A toy-robot camera stands on two hollow block feet, and this piece closes one of them from below and ties it to the hip above; the same piece must serve left and right, so 120,000 are needed a year. Measured from the centre of the foot's open rim, the foot shell is 37.5 mm wide (x) and 72.5 mm long (y), with 3.2 mm corners and 1.8 mm walls, the shelf lies 3.4 mm below, and two hip bosses, 5.4 mm across with 2.1 mm blind holes, end 18.1 mm above at x −8.5, y ±13, on the side nearer the robot's middle. Two bought stick-on rubber pads, 10 mm across and 1.5 mm thick, go under each foot; a press on the robot can put 100 N on one foot, and a sideways push pulls about 60 N at each boss.

The sole is a shallow ABS tray, injection moulded, with a 1.8 mm floor. A lip 1.2 mm thick and 2 mm high enters the foot shell with 0.1 mm of play a side and lines up the seam.

Two hollow towers rise to the hip's bosses. A 2.6 × 8 mm tapping screw sits deep in each, under a 1.8 mm land, so about 6 mm of thread grips the boss and a short screw does the job. The wells open downward and widen with the draft, so plain pins in the mould form them.

The pads sit in 10.4 mm pockets at x 10.5, y ±28, near the outer edge for a wide stance. The pockets are 1.1 mm deep, so the pads stand 0.4 mm proud and their edges are sheltered. The floor is stepped up over them to stay 1.8 mm thick.

Everything is symmetrical front to back, so the piece turned by 180° fits the other foot.

The model, in OpenSCAD:

```openscad
// Sole. Its z is measured from the shelf, so the foot's open rim lies at z = 3.4; x and y are the brief's.

$fn = 96;
eps = 0.01;

WALL = 1.8;
DRAFT = 0.6;
EDGE = 2.5;
SLOPE = tan(DRAFT);
FIT = 0.1;
LIP = 1.2;
LIP_H = 2;
TRAY_H = 3;
LEAD_IN = 0.3;
LARGE_CLEAR = 2.9;
LARGE_WELL = 5.4;
TOWER_WALL = 1.3;
FOOT_W = 37.5;
FOOT_D = 72.5;
FOOT_X = 21.5;
FOOT_R = 3.2;
SOLE_Z = 0.4;
FOOT_SEAM = SOLE_Z + TRAY_H;
PAD_D = 10;
PAD_T = 1.5;
PADS = [[10.5, -28], [10.5, 28]];
HIP_PITCH = 13;
HIP_BOSS_Z = 21.5;
SOLE_SCREWS = [for (y = [1, -1]) [HIP_PITCH - FOOT_X, y * HIP_PITCH]];

rim = WALL + FIT;

// A drafted round, d across at its tip.
module taper(h, d) {
    cylinder(h = h, d1 = d + 2 * SLOPE * h, d2 = d);
}

// The room for a screw's head and its driver in a tower.
module well() {
    translate([0, 0, SOLE_Z - eps])
        taper(HIP_BOSS_Z - WALL - SOLE_Z + eps, LARGE_WELL);
}

// A drafted box with round corners and a rounded top edge.
module block(w, d, r, height, edge) {
    steps = $fn / 4;
    cz = height - edge;
    cx = r - cz * SLOPE - edge / cos(DRAFT);
    arc = [for (i = [0:steps])
        let (t = DRAFT + (90 - DRAFT) * i / steps)
        [cx + edge * cos(t), cz + edge * sin(t)]];
    hull()
        for (x = [-1, 1], y = [-1, 1])
            translate([x * (w / 2 - r), y * (d / 2 - r), 0])
                rotate_extrude()
                    polygon(concat([[0, 0], [r, 0]], arc, [[0, height]]));
}

module upward(z) {
    translate([0, 0, z]) children();
}

module downward(z) {
    translate([0, 0, z]) mirror([0, 0, 1]) children();
}

module tray() {
    difference() {
        union() {
            downward(FOOT_SEAM)
                block(FOOT_W, FOOT_D, FOOT_R, TRAY_H, EDGE);
            upward(FOOT_SEAM - eps)
                block(FOOT_W - 2 * rim, FOOT_D - 2 * rim, FOOT_R - WALL, LIP_H + eps, LEAD_IN);
        }
        downward(FOOT_SEAM + LIP_H + eps)
            block(FOOT_W - 2 * (rim + LIP), FOOT_D - 2 * (rim + LIP), 1,
                  TRAY_H + LIP_H - WALL + eps, 0.6);
    }
}

difference() {
    union() {
        tray();
        for (p = PADS)
            translate([p.x, p.y, PAD_T])
                taper(WALL, PAD_D + 3);
        // A hollow tower that carries a screw from the outside to its boss.
        for (p = SOLE_SCREWS)
            translate([p.x, p.y, SOLE_Z + 1])
                taper(HIP_BOSS_Z - SOLE_Z - 1, LARGE_WELL + 2 * TOWER_WALL);
    }
    for (p = PADS)
        translate([p.x, p.y, SOLE_Z - eps])
            cylinder(h = PAD_T - SOLE_Z + eps, d = PAD_D + 0.4);
    for (p = SOLE_SCREWS)
        translate([p.x, p.y, 0]) {
            well();
            translate([0, 0, SOLE_Z])
                cylinder(h = HIP_BOSS_Z - SOLE_Z + eps, d = LARGE_CLEAR);
        }
}
```
